- Clamps a ball bearing's inner ring on a vertical shaft and brings the bearing its oil from a wick below. 90,000 rpm.
- Datum: the inner ring's lower face; distances run down from it.
- Inner ring: 5 mm bore, 7.6 mm outside. Nothing may touch the cage or outer ring.
- Shaft: ground to 4.996 mm as far as 2 mm, then M4 from 3.1 mm to its end at 8.5.
- Wick: felt, 13 to 14 mm down. Its three tips stand on a 5.3 mm circle and should be pressed back 0.3 to 0.5 mm.
- Room: 13 mm across inside the felt pads; floor 20 mm down.
- The pads come away for service, and the nut is then undone from below.
- Surroundings: vacuum pump oil at exhaust pressure, up to 18 mbar.
- Imbalance shows as vibration in the customer's microscope.
- 4,000 a year.

Oil has to climb 13 mm from wick to bearing, and the spin can lift it. The nut's outside is a cone that widens upward from 6 to 7.6 mm. At the narrow end the oil feels 0.003 × 9,425² = 266,000 m/s². The slope is 0.8 mm in 14.5, so about 5.5% of that acts along it, some 1,500 times gravity. At the wide end the oil is flung into the bearing.

The wide end is as large as the inner ring, so it clamps the ring and touches nothing else. Where the wick bears, the cone is about 6.1 mm across, which presses the tips back 0.4 mm.

A thread alone would let the nut sit off centre. A 5 mm bore above the thread therefore fits the shaft's ground seat with 0.004 mm of play.

The lowest 2.5 mm is a 5 mm hexagon for the spanner. 303 stainless turns cleanly, and the cone is polished.

The model, in OpenSCAD:

```openscad
// Oil feed nut.

$fn = 96;

RUN_OUT = 1.5;
BEARING = [5, 13, 4];
BEARING_RACE = 7.6;
FEED_H = 17;
FEED_TIP_D = 6;
FEED_AF = 5;
FEED_HEX = 2.5;
FEED_THREAD = 4;
FEED_TAP = 10;
FEED_PILOT = 2;

eps = 0.01;

// A blind hole down from z = 0, with the drill's point and its thread.
module drilled(d, depth, tap, tap_depth) {
    rotate_extrude()
        polygon([
            [0, eps],
            [tap / 2, eps],
            [tap / 2, -tap_depth],
            [d / 2, -tap_depth],
            [d / 2, -depth],
            [0, -depth - d / 2 * tan(31)]
        ]);
}

difference() {
    union() {
        // tapered body
        translate([0, 0, FEED_HEX - FEED_H])
            cylinder(h = FEED_H - FEED_HEX, d1 = FEED_TIP_D, d2 = BEARING_RACE);
        // hexagon at the tip
        translate([0, 0, -FEED_H])
            cylinder(h = FEED_HEX + eps, d = FEED_AF / cos(30), $fn = 6);
    }
    drilled(3.3, FEED_TAP + 1.5, FEED_THREAD, FEED_TAP);
    // pilot bore
    translate([0, 0, -FEED_PILOT - RUN_OUT])
        cylinder(h = FEED_PILOT + RUN_OUT + eps, d = BEARING[0]);
}
```
